Design the forearm of a welding robot, through whose centre a 14 mm torch cable runs. Measure from its rear face, on the roll axis. The shaft behind has a 44 mm nose, 3 mm long, eight M6 threads on a 58 mm circle, the first 22.5° from the top, and a 15 mm lead hole at 49 mm radius, 50° from the top on the reducer's side. The tilt axis crosses 376 mm ahead. There a wrist 124 mm wide hangs between a reducer (70 mm body, twelve M4 screws on 81 mm, seated 71 mm from the middle plane) and a 60 × 78 × 10 bearing, its outer face 77 mm from that plane, with a 60 × 70 × 4 seal. The reducer's own bearing places the wrist sideways. A 4 mm gauge pin sets the zero of both axes: in roll it lies in a groove of the 152 mm barrel behind, 45° below the horizontal on the bearing's side, and in tilt it enters the wrist 59 mm ahead of the axis, on the reducer's side. Two motors, 40 mm square and 105 mm long, lie across, 70 mm above the roll axis and 52 and 110 mm ahead. Their belts run 87 and 89 mm from the middle plane, in rooms that must stay free of spatter. The payload puts 47 N m on the rear face; the drives peak at 98 N m in roll and 74 N m in tilt. Yearly need: 2,000.

Every joint behind carries this piece, so it is aluminium. A356 is sand cast round two cores, one for the cable tunnel and one for the motor room above it. The tunnel widens from 74 mm near the root to 128 mm between the cheeks, which leaves the wrist 2 mm a side.

The cheeks are webs of about 5.5 mm inside a 7 mm rim. The rim's faces, 82.2 mm from the middle, take screwed covers over the belts. Pads on the cheeks seat the reducer, the bearing and the motors' mounts.

The rear wall is 12 mm thick and its screws go in from inside. The 44 mm pilot runs right through it, so that a T-slot cutter can reach in and face the bolt seats. It must be a special one, 43 mm across on a 16 mm neck, to reach 35 mm from the axis: a standard 40 mm cutter, with its neck of about 20 mm, stops at 32 mm, and the screws' heads reach 34 mm.

Both cheek bores are cut in line. The bearing's bore is 11 mm deep for a 10 mm bearing: it floats 0.5 mm each way and doesn't fight the reducer's bearing.

The part in CadQuery (millimetres):

```python
"""Forearm. x runs forward along the roll axis (axis 4) and z up: the rear face is at x = 274, and the tilt axis (axis 5) crosses at x = 650."""

import math
import cadquery as cq

CENTRE = (0, 0)
DRAFT = math.tan(math.radians(1.2))
LEAD_IN = 0.5


def polar(radius, angle, centre=CENTRE):
    return centre[0] + radius * math.cos(math.radians(angle)), centre[1] + radius * math.sin(math.radians(angle))


def ring(d, count, start=0.0, centre=CENTRE):
    return [polar(d / 2, start + 360 * k / count, centre) for k in range(count)]


def grid(width, height, centre=CENTRE):
    return [(centre[0] + a * width / 2, centre[1] + b * height / 2) for a, b in ((-1, -1), (1, -1), (1, 1), (-1, 1))]


def oblong(width, height, radius, centre=CENTRE):
    return [(*corner, radius) for corner in grid(width, height, centre)]


def disc(d, centre=CENTRE):
    return oblong(d, d, d / 2, centre)


def swung(points, angle, centre=CENTRE):
    return [(*polar(math.hypot(x, y), angle + math.degrees(math.atan2(y, x)), centre), *rest) for x, y, *rest in points]


def on_x(x, out, points=(CENTRE,)):
    return [cq.Location(cq.Plane((x, y, z), (0, 1, 0), (out, 0, 0))) for y, z in points]


def on_y(y, out, points=(CENTRE,)):
    return [cq.Location(cq.Plane((x, y, z), (1, 0, 0), (0, out, 0))) for x, z in points]


def rim(corners, inset=0.0, plane="XY", height=0.0):
    """A closed line through corners (x, y, radius), anticlockwise, moved inward by inset."""
    points, turns, edges = [cq.Vector(c[0], c[1]) for c in corners], [], []
    for k, corner in enumerate(corners):
        a, b = (points[k] - points[k - 1]).normalized(), (points[(k + 1) % len(points)] - points[k]).normalized()
        angle = math.atan2(a.cross(b).z, a.dot(b))
        inward = cq.Vector(-a.y - b.y, a.x + b.x).normalized()
        tip = points[k] + inward * (inset / math.cos(angle / 2))
        radius = max(corner[2] - math.copysign(1, angle) * inset, 1) if len(corner) > 2 else 0
        run, rise = radius * abs(math.tan(angle / 2)), math.copysign(radius / math.cos(angle / 2) - radius, angle)
        turns.append((tip - a * run, tip + inward * rise, tip + b * run))
    for k, (start, middle, end) in enumerate(turns):
        if (start - turns[k - 1][2]).Length > 1e-6:
            edges.append(cq.Edge.makeLine(turns[k - 1][2], start))
        if (end - start).Length > 1e-6:
            edges.append(cq.Edge.makeThreePointArc(start, middle, end))
    return cq.Wire.assembleEdges(edges).moved(cq.Location(cq.Plane.named(plane)) * cq.Location((0, 0, height)))


def prism(corners, plane, low, high):
    return cq.Workplane(plane).newObject([rim(corners, 0, plane, low)]).toPending().extrude(high - low)


def stack(corners, levels):
    """An outline (x, z) lofted through levels (height, inset)."""
    return cq.Workplane(obj=cq.Solid.makeLoft([rim(corners, inset, "XZ", height) for height, inset in levels], True))


def slab(corners, y, edge=0, true_at=0):
    """A side outline (x, z) cast from -y to y, drafted both ways from the parting at y = 0."""
    solid = stack(corners, [(height, DRAFT * (abs(height) - true_at)) for height in (y, 0, -y)])
    return solid.faces("<Y or >Y").edges().fillet(edge) if edge else solid


def standing(corners, out, low, high, inset=0, lean=1):
    return stack(corners, [(-out * low, inset), (-out * high, inset + lean * 0.035 * (high - low))])


PITCH = {3: 0.5, 4: 0.7, 5: 0.8, 6: 1, 8: 1.25, 10: 1.5, 12: 1.5, 14: 2, 42: 3}
TAP_DRILL = {3: 2.5, 4: 3.3, 5: 4.2, 6: 5, 8: 6.8, 10: 8.5, 12: 10.5, 14: 12}
TAP_RUN_OUT = 2.5  # pitches of drilled hole under a blind thread


def holes(
    places,
    d,
    depth,
    kind="drilled",
    above=0,  # metal that is cleared over the mouth
):
    """Like holes. kind: drilled, reamed, milled (flat floor), bored (a fit, with a lead-in), tapped (blind) or threaded (through)."""
    r = d / 2
    wall = [(r, -depth), (r, above)]
    if kind == "tapped":
        core = TAP_DRILL[d] / 2
        wall = [(core, -depth - TAP_RUN_OUT * PITCH[d]), (core, -depth)] + wall
    if kind == "bored":
        wall = [(r, -depth), (r, -LEAD_IN), (r + LEAD_IN + 0.5, 0.5)]
    section = [(0, wall[0][1]), *wall, (0, wall[-1][1])]
    tool = cq.Workplane("XZ").polyline(section).close().revolve(360, (0, 0, 0), (0, 1, 0)).val()
    return cq.Compound.makeCompound([tool.moved(place) for place in places])


def on_rim(corners, inset, points):
    """The places at inset from an outline that lie nearest to points."""
    line, places = rim(corners, inset), []
    for point in points:
        near, feet = cq.Vector(*point), []
        for edge in line.Edges():
            if edge.geomType() == "CIRCLE":
                centre = edge.arcCenter()
                feet.append(centre + (near - centre).normalized() * edge.radius())
            else:
                start = edge.startPoint()
                along = (edge.endPoint() - start).normalized()
                feet.append(start + along * (near - start).dot(along))
        feet = [foot for foot in feet if line.distance(cq.Vertex.makeVertex(*foot.toTuple())) < 1e-4]
        nearest = min(feet, key=lambda foot: (foot - near).Length)
        places.append((round(nearest.x, 1), round(nearest.y, 1)))
    return places


def belt_centres(small, big, teeth):
    spare = (teeth - (small + big) / 2) * BELT_PITCH
    return (spare + math.sqrt(spare ** 2 - 2 * ((big - small) * BELT_PITCH / math.pi) ** 2)) / 4


FOREARM_LENGTH = 650
KNUCKLE = (FOREARM_LENGTH, 0)
WRIST_ZERO_PIN = 4
WAVE25_OUTPUT_CIRCLE = 58
WAVE20_OUTSIDE, WAVE20_CIRCLE, WAVE20_BODY = 90, 81, 70
WAVE_SCREWS, WAVE_BOLTS = 12, 8
BELT_PITCH = 5
BELT_5 = (16, 20, 128)
BELT_6 = (14, 50, 165)
BARREL = 152
ZERO_4, ZERO_4_LENGTH = swung(oblong(16, WRIST_ZERO_PIN, WRIST_ZERO_PIN / 2, (BARREL / 2 + 3, 0)), -45), 8  # an open groove on each side of the joint: the pin is laid in across both
ROOT_FACE = 274
ROOT_WALL = 12
SHAFT_4_NOSE = 44
WRIST_LEAD = polar(49, 140)
WRIST_LEAD_HOLE = 15
FOREARM = [(279, -14, 15), (320, -16, 25), (375, 21, 100), (706, -74, 55), (706, 46, 55), (415, 104, 300), (279, 103, 26)]
FOREARM_ROOT = [(268, -80), (280, -80), (322, -26, 90), (392, 12), (392, 80), (268, 80)]
TUNNEL_ROWS = [(288, 37, -37, 37, 36), (330, 41, -62, 39, 38), (410, 57, -90, 41, 36), (445, 64, -90, 54, 40), (475, 64, -90, 84, 46), (520, 64, -110, 160, 46), (720, 64, -130, 160, 46)]
FOREARM_RIDGE, FOREARM_LUG, ZERO_5 = (482, 89), (476, -11), 59
CHEEK_INSIDE, CHEEK_FLOOR, CHEEK_SEAT, FOREARM_FACE, FOREARM_RIM = 64, 69.5, 71, 82.2, 7
FOREARM_SCREWS = on_rim(FOREARM, 5.5, [(327, 104), (427, 100), (527, 80), (623, 64), (704, -10), (599, -45), (496, -13), (396, 10), (312, -13), (279, 38)])
WRIST_MOTOR_Z, WRIST_MOTOR_SLOTS = 70, (58, 26)
MOTOR_5, MOTOR_6 = ((FOREARM_LENGTH - math.sqrt(belt_centres(*belt) ** 2 - WRIST_MOTOR_Z ** 2), WRIST_MOTOR_Z) for belt in (BELT_5, BELT_6))
MOTOR_ROOM = [(286, 47, 4), (412, 47, 8), (440, 60, 8), (450, 90, 6), (412, 98, 20), (286, 97, 19)]
CHEEK_BEARING, CHEEK_BEARING_FACE, RETAINER_CIRCLE = (60, 78, 10), 77, 85
CHEEK_FLOAT = 0.5  # each way: the reducer's own bearing places the wrist along axis 5
RETAINER_FACE, CHEEK_SHOULDER = CHEEK_BEARING_FACE + CHEEK_FLOAT, CHEEK_BEARING_FACE - CHEEK_BEARING[2] - CHEEK_FLOAT
CHEEK_SEAL, CHEEK_COLLAR = (CHEEK_BEARING[0], 70, 4), 80  # the lip seal runs on the trunnion, in a low collar inside the cheek
FOREARM_CUTS = {
    "root pilot": holes(on_x(ROOT_FACE, -1), SHAFT_4_NOSE, ROOT_WALL + 3, "bored"),  # right through: it lets in the cutter of the bolt seats
    "root bolt seats": holes(on_x(ROOT_FACE + ROOT_WALL, 1), 70, 0, "milled", 2.5),
    "root bolts": holes(on_x(ROOT_FACE, -1, ring(WAVE25_OUTPUT_CIRCLE, WAVE_BOLTS, 22.5)), 6.6, ROOT_WALL + 1),
    "lead hole": holes(on_x(ROOT_FACE, -1, [WRIST_LEAD]), WRIST_LEAD_HOLE, ROOT_WALL + 3, "milled"),
    "reducer 5 seat": holes(on_y(-CHEEK_SEAT, -1, [KNUCKLE]), WAVE20_OUTSIDE + 1, 0, "milled", 12),
    "reducer 5 bore": holes(on_y(-CHEEK_SEAT, -1, [KNUCKLE]), WAVE20_BODY, 8, "bored"),
    "reducer 5 screws": holes(on_y(-CHEEK_SEAT, -1, ring(WAVE20_CIRCLE, WAVE_SCREWS, 0, KNUCKLE)), 4, 7, "threaded"),
    "retainer seat": holes(on_y(RETAINER_FACE, 1, [KNUCKLE]), 93, 0, "milled", 6),
    "bearing bore": holes(on_y(RETAINER_FACE, 1, [KNUCKLE]), CHEEK_BEARING[1], CHEEK_BEARING[2] + 2 * CHEEK_FLOAT, "bored"),
    "seal bore": holes(on_y(CHEEK_SHOULDER, 1, [KNUCKLE]), CHEEK_SEAL[1], CHEEK_SEAL[2] + 1.5, "bored"),
    "retainer screws": holes(on_y(RETAINER_FACE, 1, ring(RETAINER_CIRCLE, 4, 45, KNUCKLE)), 3, 8, "tapped"),
    "motor 5 plate screws": holes(on_y(-CHEEK_SEAT, -1, grid(*WRIST_MOTOR_SLOTS, MOTOR_5)), 4, 7, "threaded"),
    "motor 6 plate screws": holes(on_y(CHEEK_SEAT, 1, grid(*WRIST_MOTOR_SLOTS, MOTOR_6)), 4, 7, "threaded"),
    "right cover screws": holes(on_y(-FOREARM_FACE, -1, FOREARM_SCREWS), 4, 9, "tapped"),
    "left cover screws": holes(on_y(FOREARM_FACE, 1, FOREARM_SCREWS), 4, 9, "tapped"),
    "zero hole 5": holes(on_y(-78, -1, [polar(ZERO_5, 0, KNUCKLE)]), WRIST_ZERO_PIN, 15, "reamed"),
}


def forearm_outside():
    root = (
        cq.Workplane("YZ", origin=(260, 0, 0))
        .circle(BARREL / 2 - 1)
        .extrude(140)
        .intersect(slab([(max(x, ROOT_FACE - 3.5), *rest) for x, *rest in FOREARM_ROOT], 80))
    )
    body = (
        slab(FOREARM, FOREARM_FACE + 2, true_at=FOREARM_FACE)
        .union(root)
        .union(slab(swung(oblong(16, 16, 5), -11, FOREARM_RIDGE), 78, 2))
        .union(slab(swung(oblong(20, 16, 4), -16, FOREARM_LUG), 78, 2))
        .union(slab(oblong(16, 16, 5, (FOREARM_LENGTH + ZERO_5 - 2, 0)), 78, 2))
    )
    for out, seat, pad, motor in ((-1, CHEEK_SEAT, 89, MOTOR_5), (1, CHEEK_BEARING_FACE, 92, MOTOR_6)):
        bosses = [standing(disc(12, at), out, 68, 92) for at in FOREARM_SCREWS]
        bosses += [standing(disc(pad, KNUCKLE), out, 68, seat + 2)]
        bosses += [standing(oblong(11, 38, 5.5, at), out, 68, CHEEK_SEAT + 2) for at in ring(WRIST_MOTOR_SLOTS[0], 2, 0, motor)]
        pocket = standing(FOREARM, out, CHEEK_FLOOR, 90, FOREARM_RIM, -1)
        for boss in bosses:
            pocket = pocket.cut(boss)
        body = body.cut(pocket)
    return body


def forearm_tunnel():
    rows = [rim(oblong(2 * half, top - low, r, (0, (top + low) / 2)), 0, "YZ", x) for x, half, low, top, r in TUNNEL_ROWS]
    collar = cq.Workplane("XZ", origin=(FOREARM_LENGTH, CHEEK_SHOULDER, 0)).circle(CHEEK_COLLAR / 2).extrude(CHEEK_SEAL[2])
    return cq.Workplane(obj=cq.Solid.makeLoft(rows, True)).cut(collar)


def forearm_room():
    room = prism(MOTOR_ROOM, "XZ", -CHEEK_INSIDE, CHEEK_INSIDE)
    room = room.union(prism([(-CHEEK_INSIDE, 18, 4), (-41, 18, 3), (-35, 31, 20), (-22, 42, 3), (-22, 55), (-CHEEK_INSIDE, 55)], "YZ", ROOT_FACE + ROOT_WALL, 322))
    for x, z in (MOTOR_5, MOTOR_6):
        room = room.union(prism(oblong(46, 43, 4, (x, z)), "XZ", -76, 76))
        room = room.union(prism(oblong(26, 14, 2, (x - 23, z)), "XZ", -76, 76))  # lets the motors' sockets pass
    return room


forearm = (
    forearm_outside()
    .cut(forearm_tunnel())
    .cut(forearm_room())
    .intersect(
        cq.Workplane("XY")
        .box(720 - ROOT_FACE, 2 * FOREARM_FACE, 210, centered=(False, True, False))
        .translate((ROOT_FACE, 0, -90))
    )
)
for out, motor in ((-1, MOTOR_5), (1, MOTOR_6)):
    for at in ring(WRIST_MOTOR_SLOTS[0], 2, 0, motor):
        forearm = forearm.cut(prism(oblong(12, 39, 6, at), "XZ", -out * CHEEK_SEAT, -out * 80))
forearm = forearm.cut(prism(ZERO_4, "YZ", ROOT_FACE, ROOT_FACE + ZERO_4_LENGTH))
for tools in FOREARM_CUTS.values():
    forearm = forearm.cut(tools)

result = forearm
```
